The rim gauge of a wheel truing stand has two spring-loaded fingers, and this bracket carries them at the end of an arm. The datum is its top face, midway between two 6.35 mm finger studs 52 mm apart; y points to the wheel. The fingers swing 13.5 mm below that face. At the same depth, on the middle plane, a 5/16-24 screw pushes along y against both fingers from the front; a separate boss, 11 mm across and 6 mm long, extends its thread. Each spring has a 1.3 mm wire end to anchor 9.85 mm from its stud, 10° inward of the -y direction. The arm's end, 39 mm wide, is welded underneath between y = -10 and -24 mm. Someone may lift the 65 N stand by it. Quantity: 2,400 a year.

The studs need a flat plate, and the screw needs a face square to it, so one bent plate does both. It is 4 mm mild steel S235, laser cut, bent once on a press brake and welded to the arm.

The plate spreads from 25 mm at the front to about 66 mm at the back, where the studs sit in 6.5 mm holes. Two 2 mm holes take the spring ends directly, so no separate anchors are needed.

At y = -34 mm the plate turns down 22 mm. This flange stands clear in front of the arm's end and holds the screw. The bend has an inside radius of one thickness and ends 8 mm down. The screw hole starts at 9.5 mm, so it stays out of the bend. Its thread is cut through flange and boss together after welding, which keeps the two in line.

The model, in FreeCAD:

```python
"""Head."""

import FreeCAD as App
import Part
from FreeCAD import Vector
from math import cos, hypot, radians, sin

INCH = 25.4
THIN, THICK = 3, 4  # sheet; flanges are bent to an inside radius of one thickness
FINE_D = INCH * 5 / 16
HEAD_BACK, HEAD_FRONT, HEAD_NARROW, HEAD_DROP, HEAD_FLARE = 8, -34, 25, 22, 43
STUD_X = 26
SPACER_L = 8
STUD_HOLE = 6.5
FINGER_Z = -THICK - SPACER_L - THIN / 2
FINGER_COIL_R = 9.5
PIN_BEND = 2.6
PIN_HOLE = 2
PIN_ANGLE = -100
PIN_R = hypot(FINGER_COIL_R, PIN_BEND)


def polar(r, angle):
    return r * cos(radians(angle)), r * sin(radians(angle))


bend = HEAD_FRONT + 2 * THICK
outline = Part.makePolygon([
    Vector(-HEAD_NARROW / 2, bend, -THICK),
    Vector(HEAD_NARROW / 2, bend, -THICK),
    Vector(HEAD_FLARE, HEAD_BACK, -THICK),
    Vector(-HEAD_FLARE, HEAD_BACK, -THICK),
    Vector(-HEAD_NARROW / 2, bend, -THICK),
])
head = Part.Face(outline).extrude(Vector(0, 0, THICK))
back_corners = [
    e for e in head.Edges
    if all(abs(v.Y - HEAD_BACK) < 1e-6 for v in e.Vertexes)
    and abs(e.Vertexes[0].X - e.Vertexes[1].X) < 1e-6
]
head = head.makeFillet(HEAD_BACK, back_corners)

x, y = polar(PIN_R, PIN_ANGLE)
holes = []
for side in (1, -1):
    holes.append(Part.makeCylinder(STUD_HOLE / 2, THICK, Vector(side * STUD_X, 0, -THICK)))
    holes.append(Part.makeCylinder(PIN_HOLE / 2, THICK, Vector(side * (STUD_X + x), y, -THICK)))


def flange_point(y, z):
    return Vector(-HEAD_NARROW / 2, y, z)


def bend_middle(r):
    dy, dz = polar(r, 135)
    return flange_point(bend + dy, -2 * THICK + dz)


top_outer = flange_point(bend, 0)
front_outer = flange_point(HEAD_FRONT, -2 * THICK)
bottom_outer = flange_point(HEAD_FRONT, -HEAD_DROP)
bottom_inner = flange_point(HEAD_FRONT + THICK, -HEAD_DROP)
front_inner = flange_point(HEAD_FRONT + THICK, -2 * THICK)
top_inner = flange_point(bend, -THICK)
profile = Part.Wire([
    Part.Arc(top_outer, bend_middle(2 * THICK), front_outer).toShape(),
    Part.LineSegment(front_outer, bottom_outer).toShape(),
    Part.LineSegment(bottom_outer, bottom_inner).toShape(),
    Part.LineSegment(bottom_inner, front_inner).toShape(),
    Part.Arc(front_inner, bend_middle(THICK), top_inner).toShape(),
    Part.LineSegment(top_inner, top_outer).toShape(),
])
flange = Part.Face(profile).extrude(Vector(HEAD_NARROW, 0, 0))
finger_hole = Part.makeCylinder(
    FINE_D / 2, THICK + 1, Vector(0, HEAD_FRONT, FINGER_Z), Vector(0, 1, 0)
)

result = head.fuse(flange).removeSplitter().cut(holes + [finger_hole])
Part.show(result)
```
